On a small DC motor's rear cap, this part holds an encoder's sensor board over the turning magnet and carries its cover. Heights run rearward from the floor of the cap's recess.

- Cap: recess 12.7 mm across, 0.5 mm deep; two M1.6 threads, 3.3 mm deep, on an 8.8 mm circle. Close its two slots, between circles of 5.9 and 12.1 mm, against brush dust.
- Shaft: 3 mm, up to 5,300 rpm. Its magnet and hub, up to 12 mm across, stand from 5.6 to 10.1 mm.
- Board: 13.7 mm across, 1 mm thick, front face at 12 mm.
- Cover: 16.5 mm outside, bore 15 mm for 10.9 mm; slides on from behind to 2.5 mm.
- Motor leads pass outside a 19 mm circle.
- Clean-room air, 0 to 60 °C, wiped with isopropanol.
- 2,000 a year, with no money to mould both this part and the cover.

The base has to set the board's distance from the magnet, close the brush slots and stop the cover. Its steps and bores share one axis, so it is turned from brass C360 and drilled, without a mould, then chrome plated. A steel wall this close would draw field away from the sensor.

The 12.5 mm neck drops into the cap's recess and covers the slots. The floor is 2.7 mm thick, so a stock 6 mm screw fills the 3.3 mm of thread without standing out beyond it. A 4 mm hole clears the shaft.

The 13 mm bore leaves 0.5 mm round the magnet and takes the screw heads. At 12 mm it opens to 13.9 mm. The board is bonded there on a ledge that supports 0.35 mm of its edge, 1.9 mm from the magnet.

Outside, 14.95 mm slides into the cover, which stops on a rim of its own 16.5 mm diameter.

CAD program (FreeCAD, mm):

```python
"""Encoder base. Its wall takes the cover outside and the board in a recess at its end."""

import FreeCAD as App
import Part
from FreeCAD import Vector

EDGE, FINE_EDGE = 0.3, 0.15
PLAY = 0.05
LOOSE = 0.2  # the board's play in its recess, on the diameter
M1_6_CLEAR = 1.8
HOUSING_L = 39.1
PLATE_T = 2.4
CAP_PROUD = 2
CAP_SUNK = 1.3
CAP_RECESS = 0.5
ENCODER_PCD = 8.8
CAP_L = CAP_SUNK + CAP_PROUD
CAP_X = PLATE_T + HOUSING_L - CAP_SUNK
ENCODER_D = 16.5
NECK_D = 12.5
NECK_L = 1.5
RIM_T = 0.5
LID_D = 15
BASE_BORE, BASE_WALL_L, BASE_FLOOR, BASE_HOLE = 13, 9.5, 2.7, 4
BOARD_D = 13.7
BOARD_SUNK = 0.7
BASE_X = CAP_X + CAP_L - CAP_RECESS
RIM_Z = CAP_RECESS + NECK_L
COVER_X = BASE_X + RIM_Z + RIM_T
BOARD_X = COVER_X + BASE_WALL_L


def round_step(d, z0, z1):
    """A turned diameter, or a bore, from z0 to z1."""
    return Part.makeCylinder(d / 2, z1 - z0, Vector(0, 0, z0))


def rims(shape, *places):
    """The circular edges at each (diameter, z)."""
    return [e for e in shape.Edges if isinstance(e.Curve, Part.Circle) for d, z in places
            if abs(2 * e.Curve.Radius - d) < 1e-3 and (e.Curve.Center - Vector(0, 0, z)).Length < 1e-3]


end = BOARD_X - BASE_X + BOARD_SUNK
p = round_step(NECK_D, 0, RIM_Z).multiFuse([
    round_step(ENCODER_D, RIM_Z, RIM_Z + RIM_T),
    round_step(LID_D - PLAY, RIM_Z + RIM_T, end),
]).removeSplitter()
p = p.cut(round_step(BASE_BORE, BASE_FLOOR, end))
p = p.cut(round_step(BOARD_D + LOOSE, end - BOARD_SUNK, end))
p = p.makeChamfer(EDGE, rims(p, (LID_D - PLAY, end)))
p = p.makeChamfer(FINE_EDGE, rims(p, (NECK_D, 0), (ENCODER_D, RIM_Z)))
p = p.cut(Part.makeCylinder(BASE_HOLE / 2, end + 2, Vector(0, 0, -1)))
for y in (ENCODER_PCD / 2, -ENCODER_PCD / 2):
    p = p.cut(Part.makeCylinder(M1_6_CLEAR / 2, end + 2, Vector(0, y, -1)))

result = p
Part.show(result)
```
